The camera ball of a climbing robot stands on three sloping tubes. This foot joins the rear one to the deck.

Datum: the foot's centre on the deck's top face, y rearward, z up. The tube is 16 mm in diameter. Its axis passes through (0, 0, 10) mm and rises forwards at 40° to the deck; its square-cut end lies 3 mm below that point along the axis.

Two 2.9 × 13 mm tapping screws come up through the 5 mm deck at (−12, 12) and (12, −12). The deck ends at y = 20 mm, and a frame bar begins at y = −19 mm.

The ball with its camera weighs about 3 N and hangs in any attitude, so the tube both pushes and pulls. Rain and sun; ten a year.

With only 3 N to carry, the foot's real task is to hold the angle. Nylon powder printing makes the slanted socket in one piece, without a mould or an angled set-up.

The base is 36 mm square and 10 mm high, which stays 1 mm off the frame bar and 2 mm inside the deck's edge. A 23 mm collar follows the tube for 12 mm above the base's top. Its heel stands out up to 1.7 mm past the base's rear face, which leaves 0.3 mm to the deck's edge. With the 3 mm below, the 16.2 mm bore gives 15 mm of glued length, so the joint takes pull as well as push.

Underneath, the base is hollowed 7 mm deep with 2 mm walls to save weight. Two 11 mm bosses remain for the screws, with 2.4 mm pilot holes 8.7 mm deep for the 8 mm of screw that passes the deck. A floor under the bore keeps the tube's end off the deck.

The model, in CadQuery:

```python
"""Rear foot."""

from math import cos, radians, sin
import cadquery as cq

pilot_d = 2.4
foot_w, foot_h, foot_r, socket_d, socket_l, socket_r, foot_screw = 36, 10, 8, 23, 12, 1.5, 12
foot_wall, foot_pocket = 2, 7
rear_strut_slope = 40
strut_d = 16
strut_sunk = 3


def strut_plane(slope):
    """At the top of a foot, z along the strut, x out of its upper side."""
    a = radians(slope)
    return cq.Plane(origin=(0, 0, foot_h), xDir=(0, sin(a), cos(a)), normal=(0, -cos(a), sin(a)))


def above(z):
    return cq.Workplane("XY", origin=(0, 0, z)).box(200, 200, 200, centered=(True, True, False))


foot_holes = [(-foot_screw, foot_screw), (foot_screw, -foot_screw)]

strut = strut_plane(rear_strut_slope)
foot = (
    cq.Workplane("XY")
    .rect(foot_w, foot_w)
    .extrude(foot_h)
    .edges("|Z")
    .fillet(foot_r)
    .faces(">Z")
    .edges()
    .fillet(1.2)
)
pocket = (
    cq.Workplane("XY")
    .rect(foot_w - 2 * foot_wall, foot_w - 2 * foot_wall)
    .extrude(foot_pocket)
    .edges("|Z")
    .fillet(foot_r - foot_wall)
    .cut(cq.Workplane("XY").pushPoints(foot_holes).circle(5.5).extrude(foot_pocket))
)
socket = (
    cq.Workplane(strut)
    .workplane(offset=socket_l)
    .circle(socket_d / 2)
    .extrude(-3 * socket_l)
    .edges(">Z")
    .fillet(socket_r)
    .intersect(above(foot_h - 1.5))
)
floor = (
    cq.Workplane(strut)
    .workplane(offset=socket_l - 1)
    .circle(strut_d / 2 + foot_wall)
    .extrude(-(socket_l - 1 + strut_sunk + foot_wall))
    .intersect(above(0))
)
bore = (
    cq.Workplane(strut)
    .workplane(offset=-strut_sunk)
    .circle(strut_d / 2 + 0.1)
    .extrude(3 * socket_l)
)
pilots = cq.Workplane("XY").pushPoints(foot_holes).circle(pilot_d / 2).extrude(foot_h - 1.3)

result = foot.cut(pocket).union(socket).union(floor).cut(bore).cut(pilots)
```
